Forty thousand of these a year line the organisers of fibre splice closures, ten to each. One piece carries six hinged splice trays, 11.5 mm apart, and leads fibres to them from both side edges. It lies on a flat back plate, 184 mm wide, with holes for 2.9 mm tapping screws with 5.5 mm heads at ±37 mm from the centre line, 34.5 mm above its lower edge; a rivet head 7 mm wide and 2.4 mm high may stand between them. Each tray has two 4 mm pins, 34 mm apart, that point the same way and slide in sideways. A prop with two prongs, 6.2 x 2 mm at ±27 mm, plugs in 1.5 mm below any hinge axis and carries 25 N. A basket's hooks, 6 mm wide, catch behind the piece, beyond the back plate, at ±99.6 mm, 22 mm up. The room is 230 mm wide and 25 mm high, and the next piece follows every 69 mm. Fibres must be laid in, not threaded.

At this number the piece must drop from a simple mould, so it is ABS in a straight pull, without slides. The hinge bores run sideways, yet posts from below can form them: each lug is an arch with a 4.3 mm bore, open underneath. The 6 mm high deck beside the lug carries the tray, so its pins cannot drop out.

The deck is hollow, which makes room for the rivet head. Collars inside it guide the prop's prongs down to the back plate through 6.4 x 2.2 mm slots.

Fibres rise in a channel at each edge, 15 mm wide between the posts that carry its tabs, and slanted guides turn them in steps toward their seat. Tabs over the channel have a 1.2 mm slanting slit, so a fibre can be laid in. Every tab has a window beneath it for the mould. The windows also cut into the posts and guides that carry the tabs, and reverse their 0.6° draft there. Tapered upward as elsewhere, these would undercut the steel from below by 0.15 mm a side at the channel and 0.08 mm at the guides. It leaves the posts 1.5 mm thick, enough for fibres. The window of the lowest guide tab on each side runs out through the plate's lower edge, since a closed one would leave a web of 0.05 mm, too thin to mould. The plate is 212 mm wide and 68.8 mm high, which leaves 0.2 mm at each seam.

The model, in FreeCAD:

```python
"""Groove plate, drawn lying flat: x across from the centre line, y up from the middle of the lower seam, z out from the back plate."""

import FreeCAD as App
import Part
from FreeCAD import Vector
from math import radians, tan

draft = 0.6  # on most moulded walls
wall = 2  # of the organiser's mouldings
screw_hole = 3.4
width = 212
seats = 6
seat_pitch = 11.5
plate_h = seats * seat_pitch
plate_screws = [(s * 37, plate_h / 2) for s in (1, -1)]
deck_h, edge_h, guide_h, channel_x = 6, 16, 9, 89
channel_ys, channel_tab_w = (14, 38, 49), 5
guide_x, guide_slant = 73.5, -25
slot_x, slot_y, slot_size = 27, -1.5, (6.4, 2.2)  # sockets for the prop's prongs, beside each seat
hook_x = 99.6
hook_y = 22
hook_w = 6
lug_x, lug_w, lug_r, pin_d = 17, 5, 3.9, 4
pin_play = 0.3
hinge_out = deck_h + (pin_d + pin_play) / 2

origin = Vector(0, 0, 0)
up = Vector(0, 0, 1)


def at(points, part):
    """Copies of a part at each of the points."""
    return [part.translated(Vector(x, y, 0)) for x, y in points]


def turned(part, angle, x=0, y=0):
    """A part turned about the vertical, then moved to its place."""
    return part.rotated(origin, up, angle).translated(Vector(x, y, 0))


def block(w, h, height):
    """A box standing on z = 0, centred on the vertical."""
    return Part.makeBox(w, h, height, Vector(-w / 2, -h / 2, 0))


def rect(w, h):
    """Corners of a centred rectangle, counterclockwise."""
    return [(-w / 2, -h / 2), (w / 2, -h / 2), (w / 2, h / 2), (-w / 2, h / 2)]


def frustum(bottom, top, height):
    """A flat-sided solid between two polygons with matching corners."""
    low = [Vector(x, y, 0) for x, y in bottom]
    high = [Vector(x, y, height) for x, y in top]
    sides = [[low[k - 1], low[k], high[k], high[k - 1]] for k in range(len(low))]
    faces = [Part.Face(Part.makePolygon(ring + ring[:1])) for ring in [low, high] + sides]
    return Part.makeSolid(Part.makeShell(faces))


def drafted(points, height):
    """A convex counterclockwise polygon raised to a height, narrowing by the draft."""
    inset = height * tan(radians(draft))
    corners = [Vector(x, y, 0) for x, y in points]
    top = []
    for k, corner in enumerate(corners):
        a = (corner - corners[k - 1]).normalize()
        b = (corners[(k + 1) % len(corners)] - corner).normalize()
        moved = corner + (b - a) * (inset / a.cross(b).z)
        top.append((moved.x, moved.y))
    return frustum(points, top, height)


def pocket(points, floor, top):
    """The room under an opening at the top, drafted toward its floor."""
    return drafted(points, top - floor).mirror(origin, up).translated(Vector(0, 0, top))


def arch(r, leg, w):
    """A round top about the hinge axis, on slightly spread legs."""
    x, z = -w / 2, hinge_out
    left, right = Vector(x, -r, z), Vector(x, r, z)
    legs = Part.makePolygon([left, Vector(x, -r - 0.1, z - leg), Vector(x, r + 0.1, z - leg), right])
    top = Part.Arc(right, Vector(x, 0, z + r), left).toShape()
    return Part.Face(Part.Wire(legs.Edges + [top])).extrude(Vector(w, 0, 0))


seat_ys = [(k + 0.5) * seat_pitch for k in range(seats)]
slots = [(x, y + slot_y) for x in (slot_x, -slot_x) for y in seat_ys]
lugs = [(x, y) for x in (lug_x, -lug_x) for y in seat_ys]
guide_tabs = [(x, y) for x in (57.5, -57.5) for y in seat_ys]
channel_w = width / 2 - wall - channel_x - 1
channel_mid = channel_x + 1 + channel_w / 2
channel_tabs = [(x, y) for x in (channel_mid, -channel_mid) for y in channel_ys]


def deck(inset):
    """The raised middle of a groove plate, ramped toward the guides; with an inset, its hollow."""
    z = deck_h - inset
    h = plate_h - 0.2 - 2 * inset
    sections = []
    for points, level in (
        (rect(107 - 3 * inset, h), 0),
        (rect(92 - 0.5 * inset, h - z / 40), z),
    ):
        ring = [Vector(x, y + plate_h / 2, level) for x, y in points]
        sections.append(Part.makePolygon(ring + ring[:1]))
    return Part.makeLoft(sections, True, True)


def plate_hollow():
    """Room under the deck for the rivet heads, with the bores of the hinge lugs."""
    # the collars take the prop's prongs down to the back plate
    collar = pocket(rect(12, 5), 0, deck_h)
    bore = arch((pin_d + pin_play) / 2, 5, lug_w + 0.2)
    return (
        deck(wall)
        .cut(at(plate_screws, Part.makeCone(4.8, 5.2, deck_h)))
        .cut(at(slots, collar))
        .fuse(at(lugs, bore))
    )


# guides that turn each fibre toward its seat
eyelet = drafted(
    [(-6.5, -0.6), (0, -3.4), (6.5, -0.6), (6.5, 0.6), (0, 3.4), (-6.5, 0.6)], guide_h
).cut(pocket([(-4, 0), (0, -1.9), (4, 0), (0, 1.9)], wall, guide_h))
vane = drafted(rect(8, 1.5), guide_h)
guide = (
    drafted([(54.5, -2.3), (66, -0.6), (66, 0.6), (54.5, 2.3)], guide_h)
    .fuse(turned(eyelet, guide_slant, guide_x, -1))
    .fuse(turned(vane, 2 * guide_slant, guide_x + 10, -1.5))
)

# edge channel
posts = at(
    [(x, y) for x in (channel_x, (width - wall) / 2) for y in channel_ys],
    drafted(rect(wall, channel_tab_w + 1.5), edge_h),
)
side = (
    drafted(rect(wall, plate_h - 0.2), edge_h - 4)
    .translated(Vector((width - wall) / 2, plate_h / 2, 0))
    .fuse(posts)
    .fuse(at([(0, y) for y in seat_ys], guide))
)
side = side.fuse(side.mirror(origin, Vector(1, 0, 0)))

# Fibre retaining tabs; the slanting slit lets a fibre be laid in.
slit = turned(block(1.2, 1.5 * channel_tab_w, 1.5), 30)
channel_tab = (
    block(channel_w + 2, channel_tab_w, 1.5)
    .cut(slit)
    .translated(Vector(0, 0, edge_h - 1.5))
)

# round-ended tab on the flank of a guide
tab_r, tab_end, tab_root = 1.2, -5.1 + 1.2, 1 - 1.8
tab_z = guide_h - 1.2
tab_left, tab_right = Vector(-tab_r, tab_end, tab_z), Vector(tab_r, tab_end, tab_z)
tab_tip = Part.Arc(tab_left, Vector(0, tab_end - tab_r, tab_z), tab_right).toShape()
tab_flanks = Part.makePolygon(
    [tab_right, Vector(tab_r, tab_root, tab_z), Vector(-tab_r, tab_root, tab_z), tab_left]
)
fibre_tab = Part.Face(Part.Wire([tab_tip] + tab_flanks.Edges)).extrude(Vector(0, 0, 1.2))

# The shut-off windows through which the mould reaches the tabs' undersides.
# They cut into the posts and guides too, and give them draft for steel from below.
channel_window = drafted(rect(channel_w + 1, channel_tab_w + 2), edge_h - 1.5)
window_r, window_root = tab_r + 0.5, 0.5 - 1.8
window_inset = tab_z * tan(radians(draft))
top_r, top_root = window_r - window_inset, window_root - window_inset
window_tip = turned(Part.makeCone(window_r, top_r, tab_z, origin, up, 180), 180, 0, tab_end)
guide_window = frustum(
    [(-window_r, tab_end), (window_r, tab_end), (window_r, window_root), (-window_r, window_root)],
    [(-top_r, tab_end), (top_r, tab_end), (top_r, top_root), (-top_r, top_root)],
    tab_z,
).fuse(window_tip).removeSplitter()

# notches at the seam
notches = at([(95, 0), (-95, 0)], block(6, 8, wall))
# mouths through which the lowest guide windows run out
mouths = at([(57.5, 0), (-57.5, 0)], block(4, 4, wall))
hook_holes = at(
    [(hook_x + 1.8, hook_y), (-hook_x - 1.8, hook_y)], block(3.6, hook_w + 0.6, wall)
)

# the slots widen toward the top
slot_grow = 2 * deck_h * tan(radians(draft))
slot = pocket(rect(slot_size[0] + slot_grow, slot_size[1] + slot_grow), 0, deck_h)

plate = (
    block(width, plate_h - 0.2, wall)
    .translated(Vector(0, plate_h / 2, 0))
    .cut(notches)
    .cut(mouths)
    .cut(hook_holes)
    .fuse(deck(0))
    .fuse(side)
    .removeSplitter()
    .cut(at(channel_tabs, channel_window))
    .cut(at(guide_tabs, guide_window))
    .fuse(at(channel_tabs, channel_tab))
    .fuse(at(guide_tabs, fibre_tab))
    .fuse(at(lugs, arch(lug_r, 3, lug_w)))
    .removeSplitter()
    .cut(plate_hollow())
    .cut(at(slots, slot))
    .cut(at(plate_screws, Part.makeCone(3.4, 3.6, deck_h - wall, Vector(0, 0, wall))))
    .cut(at(plate_screws, Part.makeCylinder(screw_hole / 2, 2 * wall)))
    .removeSplitter()
)

result = plate
Part.show(result)
```
